Rain must not run through the joint between a robot's fixed front cover and its hinged lid; electronics lie below.

Where they meet, both sheets turn down into lips that face each other.

- Lips: 820 wide and 20 deep, 1 mm apart when the lid is shut.
- Past each end of the lips the joint runs on, 1 mm wide and without lips: 20 to the deck's edge, 108 down a side slope and 16 down the rim.
- Each lip is flat only between 3.8 and 16.2 below the deck; bends lie above and below.
- The lid opens by 70° about an axis 4 above the deck, over the joint. Its lip swings straight away from the fixed one.
- Closing force is a hand's, shared with other seals, so this one must be soft.
- Sun, salt spray and rain, up to 40 °C in the air.
- It should stay put when the lid is open.
- 40 a year.

The gap is only 1 mm and opens without sliding, so a plain strip pressed between the lips is enough. It is cut from closed-cell EPDM foam sheet, which stands sun and salt, holds no water and yields to a light push.

At 1.5 thick the foam is squeezed by a third when the lid is shut. That closes it against small waves in the sheet, and the lid still shuts by hand: at about 0.05 N/mm² the foam pushes back with 16 N·m about the hinge, or 20 N at the lid's tail, 820 away.

The flat part of each lip is 12.4 high, so the strip is 12 wide. Any wider and it would lie on a bend, where it would peel. It keeps that width, from 4 to 16 inside the covers' outer faces, across the deck, down both side slopes and to the foot of each rim.

Glued to the fixed cover's lip, it stays in place when the lid swings away. It has no holes, since a screw through so thin a gap would hold the lips apart.

A straight strip on the 820 of lips would leave 144 of the joint open past each end, and water that gathers above it would run off its ends into the robot. So the strip follows the whole joint. Its ends stand on the seal along the top of each wall, and the water runs down outside both. It is cut from the sheet in one piece, 942 by 110, since a butt joint in the foam could leak.

Its legs need lips to lie on. The designers of front cover and lid are asked to carry theirs, 20 deep and 1 mm apart, along the whole joint down to the foot of each rim, closed and flush at the corners. The lid's new lips swing back as it opens, so the harness's designer is asked to keep the cables that go down just behind the joint within 435 of the robot's middle there.

The part in FreeCAD (millimetres):

```python
"""Deck seal, drawn flat. Closes the joint between the lips of front cover and lid, and is squeezed by a third."""

import FreeCAD as App
import Part
from FreeCAD import Vector

HALF, DECK_HALF = 475, 430  # from the robot's middle to the rim, and to the deck's edge
SLOPE_HIGH, RIM = 98, 16
LIP = 20
DECK_SEAL = (12, 1.5)


def inside(depth):
    """The joint's left half, that far inside the covers' outer faces: deck's edge, slope's foot and rim's foot. y points down the robot, from the middle of the deck's lip."""
    out, brow = HALF - DECK_HALF, SLOPE_HIGH - LIP / 2
    slope = (out ** 2 + SLOPE_HIGH ** 2) ** 0.5
    return [(DECK_HALF - depth * (slope - out) / SLOPE_HIGH, depth - LIP / 2), (HALF - depth, brow + depth * (slope - SLOPE_HIGH) / out), (HALF - depth, brow + RIM)]


def pad(outline, depth):
    """Extrudes an outline of (x, y) upwards from the XY plane."""
    points = [Vector(x, y, 0) for x, y in outline]
    return Part.Face(Part.makePolygon(points + points[:1])).extrude(Vector(0, 0, depth))


margin = (LIP - DECK_SEAL[0]) / 2  # keeps the strip off the lips' bends
half = inside(margin) + inside(LIP - margin)[::-1]

result = pad(half + [(-x, y) for x, y in reversed(half)], DECK_SEAL[1])
Part.show(result)
```
